A small DC motor lies on the nose of a wooden toy plane and has to be held down on it by one piece, which a child fits with a screwdriver. The motor's steel can is 20.5 mm long and 20 mm in diameter, with flats 15 mm apart at top and bottom; its lower flat rests on a plywood deck 2.5 mm thick and 32 mm wide, its axis is over the deck's centreline, and the screws are 2.3 x 4 mm with 4.6 mm heads. The propeller's reaction is about 1 Nmm and its thrust about 0.08 N, a child may also lift the plane's 1.2 N by the propeller, and 20,000 are needed a year.

At this volume a progressive die suits a strap of DC01 steel strip, 0.3 x 10 mm, nickel-plated.

The strap follows the can over its top flat and down both sides to feet that end flush with the deck's edges. Its top is only 14.8 mm above the feet, against 15 mm of can. The screws pull the feet down through that last 0.2 mm and so squeeze the can. The flats, held between strap and deck, take the reaction torque.

Each sloping shoulder has a dimple 0.2 mm high that bears on the can's round side and centres it.

Each foot has two 2.6 mm holes, 5.5 mm apart, which leaves room for the heads side by side. The holes start 1 mm beyond the bend, so bending doesn't pull them oval. The inside bend radius is 0.4 mm.

Lengthways only friction holds the motor. That is ample for the thrust, but lifting by the propeller has to be tested.

The model, in CadQuery:

```python
"""Motor strap."""

from math import cos, radians, sin, tan
import cadquery as cq

CLEAR_D = 2.6
MOTOR_D = 20
MOTOR_H = 15
MOTOR_Z = MOTOR_H / 2
STRAP_W = 10
STRAP_T = 0.3
STRAP_R = 0.4
STRAP_SLOPE = 30
FOOT_Y = 16
FOOT_R = 1.5
STRAP_SQUEEZE = 0.2  # the screws draw the feet down this far to their seat on the deck, and so clamp the can
DIMPLE_D, DIMPLE_H = 2.2, 0.2  # one in each shoulder of the strap bears on the can
STRAP_HOLES = [(x, y) for y in (-13, 13) for x in (-2.75, 2.75)]


def emboss(d, h):
    """A round form in sheet, as it stands on one face; the same shape is sunk into the other."""
    return cq.Workplane("XY").circle(d / 2 + h).extrude(h, taper=45)


def strap_line():
    """Corners of the strap's inner face (y, z), from the middle of its top to the end of a foot."""
    r, slope, axis = MOTOR_D / 2, radians(STRAP_SLOPE), MOTOR_Z - STRAP_SQUEEZE
    top, shoulder = axis + MOTOR_H / 2, r + DIMPLE_H
    return [(0, top), ((shoulder - MOTOR_H / 2 * sin(slope)) / cos(slope), top), (r, axis + (shoulder - r * cos(slope)) / sin(slope)), (r, 0), (FOOT_Y, 0)]


half = strap_line()[1:]
# the same corners on the outer face, one sheet thickness away
outer = [
    (half[0][0] + STRAP_T * tan(radians(90 - STRAP_SLOPE) / 2), half[0][1] + STRAP_T),
    (half[1][0] + STRAP_T, half[1][1] + STRAP_T * tan(radians(STRAP_SLOPE) / 2)),
    (half[2][0] + STRAP_T, STRAP_T),
    (FOOT_Y, STRAP_T),
]
profile = [(-y, z) for y, z in reversed(half)] + half + outer[::-1] + [(-y, z) for y, z in outer]
strap = cq.Workplane("YZ").polyline(profile).close().extrude(STRAP_W / 2, both=True)

# bends: the small radius inside each one, the large radius outside
for corners, radius in (
    (half[:2] + [outer[2]], STRAP_R),
    (outer[:2] + [half[2]], STRAP_R + STRAP_T),
):
    bends = [
        strap.edges("|X").edges(cq.selectors.NearestToPointSelector((0, side * y, z))).val()
        for y, z in corners
        for side in (-1, 1)
    ]
    strap = strap.newObject(bends).fillet(radius)

strap = strap.edges("|Z and (<Y or >Y)").fillet(FOOT_R)
strap = strap.cut(
    cq.Workplane("XY").pushPoints(STRAP_HOLES).circle(CLEAR_D / 2).extrude(2 * STRAP_T, both=True)
)

dimple = emboss(DIMPLE_D, DIMPLE_H).val()
for side in (-1, 1):
    inward = (
        cq.Location((0, 0, MOTOR_Z - STRAP_SQUEEZE))
        * cq.Location((0, 0, 0), (1, 0, 0), side * (90 + STRAP_SLOPE))
        * cq.Location((0, 0, -MOTOR_D / 2 - DIMPLE_H))
    )
    strap = strap.union(cq.Workplane(obj=dimple.moved(inward)))
    strap = strap.cut(cq.Workplane(obj=dimple.moved(inward * cq.Location((0, 0, -STRAP_T)))))

result = strap
```
